A user trims one eye's focus by turning the eyepiece's lens cell with cold or gloved fingers; this part is the grip, and shows the setting. All positions are from a shoulder on the cell, where its diameter drops from 22 to 20 mm toward the eye. An eyecup, 31 mm across, seats 3.8 mm behind the shoulder. Ahead of it a fixed sleeve, 27.5 mm across, ends at 1.6 mm and carries a 1 mm O-ring in a 26.1 mm groove at 4.2 mm, which needs about 15% squeeze to brake the turning. A bridge arm with an index mark underneath lies 10.1 mm ahead. The cell moves 1.6 mm each way at 6 mm a turn, and 0.38 mm is one dioptre. The inward travel must end on a stop. The part is fixed after zeroing. 24,000 a year.

The ring has to grip the cell, cover the O-ring and reach close to the index, so it is a skirted ring 12 mm long, turned from aluminium 6061 and anodised black.

Its 27.8 mm skirt leaves the O-ring 0.85 mm of height, a 15% squeeze. The skirt reaches 8.2 mm ahead of the shoulder, which still leaves 0.3 mm to the bridge arm at the inner end of travel. There the ring's floor meets the sleeve and stops it.

Behind the shoulder a 3.8 mm web with a 20.1 mm bore fits the cell. Three M2 set screws clamp it at any angle, so zero is set after the cell has been focused.

The outside is 34.8 mm, wider than the eyecup, with 85 straight flutes for gloved fingers. It narrows to 30.5 mm at the front, where nine ticks, 0.38 / 6 × 360 = 22.8° apart, mark four dioptres each way.

The part in FreeCAD (millimetres):

```python
"""Eyepiece ring.

Z runs from the front of the skirt toward the eye, and the cell's shoulder is at Z = 8.2; Y is up.
"""

from math import pi, radians, tan

import FreeCAD as App
import Part
from FreeCAD import Vector


EYEPIECE_F = 19.5
SCREW = 2
FLUTE_MODULE = 0.4
FLUTE_FLANK = 25
HELIX_PITCH = 1.5
TICK_DEPTH = 0.15
RING_SCREWS = (30, 150, 270)
NOTCH_W = 1
RING_BORE = 27.8
DIOPTRE_HELIX = (22, 21, 4)
DIOPTRE_TRAVEL = 1.6
DIOPTRE_L = 5
DIOPTRE_LEAD = HELIX_PITCH * DIOPTRE_HELIX[2]
OCULAR_Z = 79.5
OCULAR_NOSE_L = 7
OCULAR_FLANGE_T = 1.5
OCULAR_STEP = OCULAR_NOSE_L + OCULAR_FLANGE_T
SLEEVE_STEP = OCULAR_Z + OCULAR_STEP + DIOPTRE_TRAVEL
RING_SEAT = SLEEVE_STEP + DIOPTRE_L + DIOPTRE_TRAVEL
RING_Z, RING_D, RING_L, RING_CONE_D, RING_CONE_L = 88, 34.8, 12, 30.5, 4
CUP_THREAD = (20, 0.75)

ORIGIN, AXIS = Vector(0, 0, 0), Vector(0, 0, 1)


def spun(*outline):
    """A round body from the (diameter, z) corners of its section."""
    points = [Vector(d / 2, 0, z) for d, z in outline]
    return Part.Face(Part.makePolygon(points + points[:1])).revolve(ORIGIN, AXIS, 360)


def flute_count(d):
    return round(d / FLUTE_MODULE) - 2


def flutes(d, length):
    """The grooves of a straight cut knurl."""
    # the flanks run on half a module past the surface
    inner, outer = d / 2 - 2.25 * FLUTE_MODULE, d / 2 + 0.5 * FLUTE_MODULE
    mouth, floor = (FLUTE_MODULE * (pi / 4 + height * tan(radians(FLUTE_FLANK))) for height in (1.5, -1.25))
    outline = Part.makePolygon([
        Vector(inner, floor, 0),
        Vector(inner, -floor, 0),
        Vector(outer, -mouth, 0),
        Vector(outer, mouth, 0),
        Vector(inner, floor, 0),
    ])
    flute = Part.Face(outline).extrude(Vector(0, 0, length))
    count = flute_count(d)
    return Part.makeCompound([flute.rotated(ORIGIN, AXIS, n * 360 / count) for n in range(count)])


RING_SCREW_Z = (RING_SEAT - RING_Z + RING_L) / 2
DIOPTRE_STEP = EYEPIECE_F ** 2 / 1000 / DIOPTRE_LEAD * 360
RING_TICKS = [-90 + n * DIOPTRE_STEP for n in range(-4, 5)]  # angle of a tick for each dioptre, underneath

skirt, seat = RING_BORE, RING_SEAT - RING_Z
ring = spun(
    (skirt + 1, 0),
    (RING_CONE_D, 0),
    (RING_D, RING_CONE_L),
    (RING_D, RING_L - 0.5),
    (RING_D - 1, RING_L),
    (CUP_THREAD[0] + 0.1, RING_L),
    (CUP_THREAD[0] + 0.1, seat),
    (skirt, seat),
    (skirt, 0.5),
)
# turn the seam to the tick that runs into a flute, so that it splits no outer face
ring = ring.rotated(ORIGIN, AXIS, RING_TICKS[2])
ring = ring.cut(flutes(RING_D, RING_L))

start = Vector(RING_CONE_D / 2 + NOTCH_W / 2 - TICK_DEPTH, 0, 0)
run = Vector((RING_D - RING_CONE_D) / 2, 0, RING_CONE_L) * 0.7
outline = Part.Wire(Part.makeCircle(NOTCH_W / 2, start, AXIS))
tick = Part.Face(outline).extrude(run)
for a in RING_TICKS:
    ring = ring.cut(tick.rotated(ORIGIN, AXIS, a))

screw = Part.makeCylinder(SCREW / 2, RING_D, Vector(0, 0, RING_SCREW_Z), Vector(1, 0, 0))
for a in RING_SCREWS:
    ring = ring.cut(screw.rotated(ORIGIN, AXIS, a))

result = ring
Part.show(result)
```
